A drone lowers a tubular probe onto a power line. The saddle grips the tube and lets it tilt on the lift's foot, which stands beside it.

Datum: the pivot's axis (x) where it crosses the tube's axis (z, toward the nose); y is up.

- Tube: 19.05 mm laminate, smooth, not to be drilled. Its position along z is set at assembly.
- Foot: on the −x side, with a washer face at x = −18; the pivot screw has an M5 thread.
- A 5 mm stop pin at y = 13.5, z = 0 projects toward the foot.
- A spring pulls on a 3 mm pin, parallel to x, at y = 21, z = −6.5, with up to 60 N.
- Splices pass close under the tube: nothing below y = −14.
- The lift pushes with 40 N.

Make 20 a year, for outdoor use.

Gripping a smooth tube without drilling it calls for a slit clamp. I mill it in one piece from 6061, so that pivot, stop and spring pin keep their places to each other.

A ring of 12 mm radius and 20 mm length surrounds the tube. Its two ears point sideways, to +x, and one M3 screw draws them together across a 5.3 mm slit. Ears below would hang in a splice's way; here the lowest point is the ring itself, at y = −12.

On the other side the body is flat at x = −18, to run on the washer. The pivot's thread has about 8 mm of metal before it meets the tube's bore.

From there a lug 8 mm thick rises to y = 24.5. It holds the stop pin in a blind reamed seat 6 mm deep, and the spring's pin in a reamed through hole.

The model, in FreeCAD:

```python
"""Probe saddle. A slit clamp round the probe tube. Its ears stand sideways, so that a splice passes under it."""

from math import hypot

import FreeCAD as App
import Part
from FreeCAD import Vector

INCH = 25.4
CLEAR = {2.5: 2.9, 3: 3.4, 4: 4.5, 5: 5.5}
DOWEL_SEAT = 2.98
STOP_SEAT = 4.98
TILT_PIN = 13.5
STOP_DEPTH = 6
SADDLE_ANCHOR = (21, -6.5)
PROBE_D = 3 / 4 * INCH
X, Y, Z = Vector(1, 0, 0), Vector(0, 1, 0), Vector(0, 0, 1)


def round_corners(shape, r, *corners):
    """Rounds the upright edges at corners (x, y)."""
    edges = [
        e for e in shape.Edges
        if any((e.CenterOfMass - Vector(x, y, 0)).Length < 0.01 for x, y in corners)
    ]
    return shape.makeFillet(r, edges)


def cross_hole(d, point, z=Z, length=40):
    return Part.makeCylinder(d / 2, length, point - z * (length / 2), z)


SADDLE_BACK, SADDLE_W, SADDLE_R, SADDLE_LUG = -18, 20, 12, (-10, 24.5)
SADDLE_BOLT, SADDLE_EARS, SADDLE_SLIT = 15.5, (-8.5, 7), 5.3

(x, top), (low, high), tip = SADDLE_LUG, SADDLE_EARS, SADDLE_BOLT + 3.5
bottom = -SADDLE_W / 2

ring = Part.makeCylinder(SADDLE_R, SADDLE_W, Vector(0, 0, bottom))

corners = [(SADDLE_BACK, -8), (0, -8), (x, 0), (x, top), (SADDLE_BACK, top)]
wire = Part.makePolygon([Vector(a, b, bottom) for a, b in corners + corners[:1]])
lug = Part.Face(wire).extrude(Z * SADDLE_W)
lug = round_corners(lug, 2, (SADDLE_BACK, -8), (x, top), (SADDLE_BACK, top))

ears = Part.makeBox(tip, high - low, SADDLE_W, Vector(0, low, bottom))
ears = round_corners(ears, 1.5, (tip, low), (tip, high))

body = ring.multiFuse([lug, ears]).removeSplitter()

# The upright edges where the lug and the ears meet the ring
necks = [
    e for e in body.Edges
    if abs(e.CenterOfMass.z) < 0.01
    and abs(hypot(e.CenterOfMass.x, e.CenterOfMass.y) - SADDLE_R) < 0.01
    and abs(e.CenterOfMass.y) > 1
]
body = body.makeFillet(2.7, necks)

cuts = [
    cross_hole(PROBE_D + 0.04, Vector(0, 0, 0)),
    Part.makeBox(tip + 1, SADDLE_SLIT, 2 * SADDLE_W, Vector(0, -SADDLE_SLIT / 2, -SADDLE_W)),
    Part.makeCylinder(5 / 2, 12, Vector(SADDLE_BACK, 0, 0), X),
    Part.makeCylinder(STOP_SEAT / 2, STOP_DEPTH, Vector(SADDLE_BACK, TILT_PIN, 0), X),
    cross_hole(DOWEL_SEAT, Vector(SADDLE_BACK, *SADDLE_ANCHOR), X),
    Part.makeCylinder(CLEAR[3] / 2, high, Vector(SADDLE_BOLT, high, 0), Y * -1),
    Part.makeCylinder(3 / 2, -low, Vector(SADDLE_BOLT, low, 0), Y),
]
for tool in cuts:
    body = body.cut(tool)

result = body.removeSplitter()
Part.show(result)
```
